Two side walls of a small tracked robot stand with their inner faces 328 mm apart, and three identical bars have to tie them together. Each wall offers each bar a pair of 4.5 mm holes, 10 mm apart, for M4 × 16 screws through its 6 mm thickness. Measured from the bar's middle, one bar takes a row of M4 hinge screws at 0, 60 and 130 mm to both sides; the other two carry the legs of a sensor deck on M4 bolts or threaded rods at 60 mm to both sides, and one of them a cable clip in the middle. The worst load is about 105 N at mid-span, when the robot lands hard with a loaded hatch. It's a dry interior, and we need three a year.

A flat bar does this with hardly any machining: 20 × 10 mm 6061, sawn and milled to 328 mm. The 20 mm width leaves 3 mm of metal outside each M4 thread in the end faces, and two screws per end keep the bar from twisting. The threads there are 12 mm deep, and the screws reach 10 mm into them.

All five cross holes are tapped right through, so the 10 mm thickness gives M4 its full length of thread. Every bar gets all five, although the leg bars don't use the outer ones; then any bar fits any place.

At mid-span 105 N gives 105 × 328 / 4 = 8.6 N m. Across the 4 mm hole the section modulus is 16 × 10² / 6 = 267 mm³, so the stress is about 32 MPa, far below what 6061-T6 yields at.

CAD program (CadQuery, mm):

```python
"""Cross bar."""

import cadquery as cq

SIDES = (-1, 1)
PITCH = {3: 0.5, 4: 0.7, 5: 0.8, 6: 1.0, 8: 1.25}  # ISO 261 coarse threads
HULL_OUT = 170
WALL_T = 6
WALL_IN = HULL_OUT - WALL_T
BAR_W, BAR_T, BAR_HOLES, BAR_END_PITCH, BAR_THREAD = 20, 10, (-130, -60, 0, 60, 130), 10, 12  # cross bars


def drilled_depth(d, thread):
    """How deep the full diameter of a blind tapped hole's drill goes."""
    return thread + 3 * PITCH[d]


def blind_thread(body, face, points, d, depth):
    """A blind tapped hole at each point of the chosen face."""
    for diameter, deep in ((d, depth), (d - PITCH[d], drilled_depth(d, depth))):
        body = body.faces(face).workplane(origin=(0, 0, 0)).pushPoints(points).hole(diameter, deep)
    return body


tapped = BAR_HOLES

piece = (
    cq.Workplane("XY")
    .box(2 * WALL_IN, BAR_W, BAR_T)
    .faces(">Z")
    .workplane(origin=(0, 0, 0))
    .pushPoints([(x, 0) for x in tapped])
    .hole(4)
)
for end in ("<X", ">X"):
    piece = blind_thread(piece, end, [(way * BAR_END_PITCH / 2, 0) for way in SIDES], 4, BAR_THREAD)

result = piece
```
